- Guards the shock absorber on the outside of a tracked vehicle's left track frame against stones and brush. It carries no suspension force.
- Datum: the shock's upper bolt, M10, and the frame plate's outer face. Positions in mm are (rearward, up).
- It lies 12 mm outside the frame plate, on a solid ear round that bolt and on five posts tapped M6, at (-282, -72), (-149, -16), (-97, 4), (5, -70) and (-29, -103).
- The shock's body, 40 mm across, slopes down forward at about 30 degrees and stands out 10 mm from the plate. Below it, on the same line, the bare rod, 14 mm across, runs from 176 to 228 mm from the bolt at ride height.
- Road wheels of 70 mm radius run in the same plane. One is fixed at (-204, 78); others rise as far as (-353, -172), (-154, -200) and (34, -198).
- Mud, water and salt.
- 200 a year.

Only 2 mm separate this cover from the shock's body, so a dent matters more than weight. I use 2 mm S355, which is three times as stiff as aluminium of the same thickness, laser-cut, folded once and powder coated.

The outline joins the six fixing points and keeps clear of the wheels at the top of their travel. The closest is the one that rises to (-154, -200), 15 mm from the lower edge; the fixed wheel above is about 19 mm from the upper edge.

The lower edge dips to a corner at (-199, -125), so that at ride height it covers the whole bare rod, with 3 mm to spare. A flatter edge, 24 mm higher there, would leave 36 of the rod's 52 mm open to stones.

That upper edge is the long free one, and dirt falls on it. A lip 13 mm high, turned toward the frame along 244 mm, stiffens it and closes the 12 mm gap to 1 mm.

The M6 holes are 6.6 mm and the hole for the shock's bolt is 11 mm, which leaves room for the posts' welding errors. Two triangular windows let the crew see the shock with the cover on.

The part in build123d (millimetres):

```python
"""Left shock cover. Drawn as seen from the left, its outside on top; the lip along the upper edge turns in toward the frame.
x runs rearward and y up. The shock's upper bolt is at SHOCK_TOP, (204, 347), and z = 0 is the cover's inner face, 12 outside the frame plate."""

import math
from build123d import *

def sin(angle):
    return math.sin(math.radians(angle))


def cos(angle):
    return math.cos(math.radians(angle))


def polar(radius, angle, centre=(0, 0)):
    return centre[0] + radius * cos(angle), centre[1] + radius * sin(angle)


def turned(point, angle, centre=(0, 0)):
    return polar(point[1], angle + 90, polar(point[0], angle, centre))


CLEAR = {3: 3.4, 4: 4.5, 5: 5.5, 6: 6.6, 8: 9, 10: 11}  # clearance holes; a hole at the thread's size is tapped
SHOCK_FOOT = (-35, 209)
SHOCK_L = 276
SHOCK_ANGLE = 30
SHOCK_TOP = polar(SHOCK_L, SHOCK_ANGLE, SHOCK_FOOT)
COVER_T = 2
COVER_LIP = 13
COVER_EDGE, COVER_EDGE_L, COVER_SLOPE = (-50, 312), 244, 20
COVER_OUTLINE = [(204, 388), (226, 352), (224, 272), (184, 230), (140, 232), (60, 240), (5, 222), (-112, 268)]  # it dips at (5, 222) to cover the shock's bare rod
COVER_WINDOWS = [[(52, 313), (137, 288), (5, 268)], [(105, 325), (177, 359), (205, 297)]]
COVER_POSTS = [(-78, 275), (55, 331), (107, 351), (209, 277), (175, 244)]


def outline(points, radius=0):
    with BuildSketch() as shape:
        Polygon(*points, align=None)
        if radius:
            fillet(shape.vertices(), radius)
    return shape.sketch


def behind(points, thickness):
    """The line that runs at a sheet's thickness to the left of the given one."""
    ways = [(Vector(b) - Vector(a)).normalized() for a, b in zip(points, points[1:])]
    normals = [Vector(-way.Y, way.X) for way in ways]
    pairs = zip(normals[:1] + normals, normals + normals[-1:])
    return [tuple(Vector(point) + (a + b) * (thickness / (1 + a.dot(b))))[:2] for point, (a, b) in zip(points, pairs)]


def folded(points, thickness, radius=None):
    """The section of a bent sheet: one face runs through the points and the metal lies to their left."""
    back, inside = behind(points, thickness), radius or thickness
    with BuildSketch() as section:
        Polygon(*points, *reversed(back), align=None)
        for k in range(1, len(points) - 1):
            to_left = (Vector(points[k]) - Vector(points[k - 1])).cross(Vector(points[k + 1]) - Vector(points[k])).Z > 0
            for corner, outside in ((points[k], to_left), (back[k], not to_left)):
                fillet(section.vertices().sort_by_distance(Vector(corner))[0], inside + thickness * outside)
    return section.sketch


def holes(points, diameter):
    """Round holes in the sketch that is being drawn."""
    with Locations(*points):
        Circle(diameter / 2, mode=Mode.SUBTRACT)


edge = Pos(*COVER_EDGE) * Rot(0, 0, COVER_SLOPE)
ends = [turned((along, -2 * COVER_T - 1), COVER_SLOPE, COVER_EDGE) for along in (0, COVER_EDGE_L)]
with BuildPart() as cover:
    with BuildSketch():
        Polygon(*ends, *COVER_OUTLINE, align=None)
        for window in COVER_WINDOWS:
            add(outline(window, 1.5), mode=Mode.SUBTRACT)
        holes(COVER_POSTS, CLEAR[6])
        holes([SHOCK_TOP], CLEAR[10])
    extrude(amount=COVER_T)
    lip = folded([(0, COVER_T - COVER_LIP), (0, COVER_T), (-2 * COVER_T - 2, COVER_T)], COVER_T)
    extrude(edge * (Plane.YZ * lip), amount=COVER_EDGE_L)

result = cover.part
```
